In a needle robot that works beside an MRI magnet, this part carries a small swinging arm and the gear wheel that drives it.

Distances run along the axis from the arm's middle, in mm.
- Two ceramic bearings of 5 mm bore: inner rings from −12 to −7 and from 19.5 to 24.5.
- The arm, bored 5, has a 1.95 mm cross hole at 0.
- The wheel's hub, bored 5, has a 1.98 mm cross hole at 10. A 2 mm pin is pressed into each.
- The supports' outer faces are at −14 and 26.5; don't stick out past them.
- Torque from wheel to arm: 0.6 N m, peak 1.2 N m, over 20° each way, with no slip.
- Side loads at peak torque: 120 N from the wheel's teeth at 16, and from the arm at 0 about 70 N in mid-swing, rising to 130 N at one end of the swing. At that end they bend the shaft in a plane about 60° off the cross holes.
- It must not be magnetic.
- 120 a year.

Hardened steel is out beside the magnet. Brass C360 isn't magnetic, turns cleanly and is strong enough here. The shaft is turned from both ends, then ground through to 4.98 mm, so that one diameter slips into both bearings, the arm and the wheel.

It runs from −13 to 25.5 mm, 38.5 mm in all. That is 1 mm past each bearing and 1 mm inside each support's face. The ends have 0.4 mm chamfers to enter the bearings.

Set screws could creep under a reversing load, so torque passes through cross pins in two 1.98 mm holes, reamed in a jig at 0 and 10 mm. The holes are the weak sections: the torsion modulus there is about 16 mm³, so 1.2 N m gives 75 MPa in torsion. The side loads of arm and wheel also bend the shaft there, by about 0.7 N m in mid-swing. Where a hole lies in the plane of bending, the bending modulus is only about 4 mm³, which gives 175 MPa. Together that is about 220 MPa at peak torque; half-hard C360 yields at about 310 MPa. At the end of the swing where the arm's load reaches 130 N, the bending grows to 1.1 N m, but about 60° off the holes: 0.5 N m along them, on 4 mm³, and 0.95 N m across them, on 11 mm³, make about 155 MPa, or 200 MPa with the torsion.

The model, in FreeCAD:

```python
"""Arm shaft."""

import FreeCAD as App
import Part
from FreeCAD import Vector

CHEEKS = ((20, 42, -14, -8), (20, 36, 20.5, 26.5))  # the two supports: from, to across the shaft; from, to along it
HUB_PIN_T = 10
PY = Vector(0, 1, 0)


def turned(*points):
    """A body of revolution about z from (radius, z) points."""
    corners = [Vector(r, 0, z) for r, z in points]
    face = Part.Face(Part.makePolygon(corners + corners[:1]))
    return face.revolve(Vector(0, 0, 0), Vector(0, 0, 1), 360)


SHAFT_D, HUB_PIN_SEAT, SHAFT_T = 4.98, 1.98, (CHEEKS[0][2] + 1, CHEEKS[1][3] - 1)


def shaft_blank():
    (t0, t1), r, edge = SHAFT_T, SHAFT_D / 2, 0.4
    return turned((0, t0), (r - edge, t0), (r, t0 + edge), (r, t1 - edge), (r - edge, t1), (0, t1))


part = shaft_blank()
for t in (0, HUB_PIN_T):
    part = part.cut(Part.makeCylinder(HUB_PIN_SEAT / 2, 6, Vector(0, -3, t), PY))

result = part
Part.show(result)
```
